The 0.8 mm front sheet of a small outdoor observatory is too thin to hold its fittings, so each bay beside the door needs a firm ground behind it, flush with the front of the welded aluminium frame, whose members face each other at x = 465 and 1000 mm from the wall's middle (z is height above ground). It takes 4.8 mm tapping screws for a hood at x = 478 and 802, z = 452, 621 and 813; for a fan of 188 mm bore at (640, 620), on a 170 mm square; for the sheet at (478, 1245) and (613, 1009); and, left bay only, for a lamp at (490, 1005) and (550, 1005), while the right bay has 22 mm switches at (560, 1263) and (560, 1170). A 50 mm shaft crosses at (722, 1003), and the four M14 bearing nuts on a 111 mm square round it must be reached from outside before the sheet goes on; 24 are needed a year.

The job is to give tapping screws a thread that 0.8 mm sheet can't. I use 3 mm aluminium 5052-H32, which welds to the frame members at both sides. The plate is 535 mm wide to fill the bay, and runs from z = 400 to 1340 to take in every fitting.

It is laser-cut, and the 3.8 mm pilot holes are drilled afterwards. The switch holes are 22.3 mm and the fan opening is 188 mm.

The M14 nuts reach 78.5 + 12 = 90.5 mm from the shaft's centre. A 200 mm opening leaves them free for a socket.

Left and right bays mirror each other. A flat plate can be turned over, so I put the lamp's and the switches' holes in every plate and cut one shape for both sides. The front sheet covers those that stay unused.

CAD program (FreeCAD, mm):

```python
"""Backing plate. Lies behind the front skin on either side of the hatch.
Drawn flat, as for the right bay: x from the wall's middle, y up from the ground (the brief's z), z through the thickness."""

import FreeCAD as App
import Part
from FreeCAD import Vector


def pm(*values):
    """Each value, minus and plus."""
    return [s * v for v in values for s in (-1, 1)]


def grid(xs, ys):
    return [(x, y) for x in xs for y in ys]


PILOT = {4.2: 3.3, 4.8: 3.8, 6.3: 5}  # for tapping screws
WIDTH = 2100
HALF_W = WIDTH / 2
TUBE = 50
INNER_W = HALF_W - TUBE
HATCH_X = 405
JAMB = 60
BAY_X = HATCH_X + JAMB
BACKING_SCREWS = [(478, 1245), (613, 1009)]
BACKING_T, BACKING_LOW, BACKING_TOP = 3, 400, 1340  # plate behind hood and controls
HOOD_X = 640
HOOD_LOW = 440
HOOD_W = 300
HOOD_H = 362
HOOD_SCREWS = grid(pm(HOOD_W / 2 + 12), (12, HOOD_H / 2, HOOD_H + 11))
FAN_UP, FAN, FAN_SCREWS = 620, 200, grid(pm(85), pm(85))
BUTTON, KEY_SWITCH, BUTTON_HOLE = (560, 1263), (560, 1170), 22.3  # IEC 60947-5-1 mounting hole
LAMP = (520, 1005)
LAMP_SCREWS = grid(pm(30), [0])
HUB_X = 722
HUB_Z = 1003


def drill(shape, sites, d):
    """Holes through everything."""
    return shape.cut([Part.makeCylinder(d / 2, BACKING_T + 2, Vector(x, y, -1)) for x, y in sites])


def shifted(points, dx=0, dy=0):
    return [(x + dx, y + dy) for x, y in points]


plate = Part.makeBox(INNER_W - BAY_X, BACKING_TOP - BACKING_LOW, BACKING_T, Vector(BAY_X, BACKING_LOW, 0))
plate = drill(plate, [(HUB_X, HUB_Z)], 200)
plate = drill(plate, [(HOOD_X, FAN_UP)], FAN - 12)
plate = drill(plate, [BUTTON, KEY_SWITCH], BUTTON_HOLE)
plate = drill(plate, BACKING_SCREWS + shifted(HOOD_SCREWS, HOOD_X, HOOD_LOW) + shifted(FAN_SCREWS, HOOD_X, FAN_UP) + shifted(LAMP_SCREWS, *LAMP), PILOT[4.8])

result = plate
Part.show(result)
```
